The front wheel of a rubber track slides in a slot of its 8 mm frame plate, and this piece rides on the wheel's M20 axle bolt, outside the frame, to keep the wheel in line and mud out of the slot. Measured from the axle at rest, the slot is 41 mm high and runs from 90 mm behind to 40 mm ahead; the axle is set up to 10 mm forward as the track wears, and recoils 60 mm backward over stones. A 10 mm slide block in the slot holds the piece 1 mm off the frame. On the two outward faces a cover begins 175 mm behind the axle and a ledge lies 49 mm below it; every frame plate ends 75 mm ahead. Skid turns press sideways with about 2 kN. Yearly need: 400.

The plate must lap the slot above and below, so that side thrust lands on solid frame. It reaches 48 mm below the axle and at least 46 mm above, which laps the 41 mm slot by more than 25 mm each way and stays 1 mm over the ledge.

Travel sets its length. It runs 105 mm back: at full recoil that leaves 10 mm to the cover, and with the axle 10 mm forward it still shuts the slot's rear end. It runs 62 mm ahead, and so stays within the frame when set forward. At full recoil 38 mm of slot opens in front for a moment, which I accept.

It is laser-cut from 8 mm S355. With 2 kN across the slot, the section through the 20.5 mm axle hole sees about 13 MPa. The corners are well rounded, and the top edge steps up toward the front.

CAD program (CadQuery, mm):

```python
"""Guide plate."""

import cadquery as cq

FRAME_T = 8
AXLE_HOLE = 20.5


def outline(points, thickness):
    """A plate inside the points; the third number rounds that corner."""
    plate = cq.Workplane("XY").polyline([(x, y) for x, y, _ in points]).close().extrude(thickness)
    for x, y, radius in points:
        plate = plate.edges(cq.selectors.NearestToPointSelector((x, y, thickness / 2))).fillet(radius)
    return plate


def make_guide_plate():
    """Covers the front wheel's slot and keeps the wheel in line. The origin is the axle, x ahead and y up."""
    plate = outline(
        [(-105, -48, 8), (62, -48, 30), (62, 62, 50), (-35, 62, 15), (-55, 46, 15), (-105, 46, 8)],
        FRAME_T,
    )
    return plate.faces(">Z").workplane(origin=(0, 0, 0)).hole(AXLE_HOLE)


result = make_guide_plate()
```
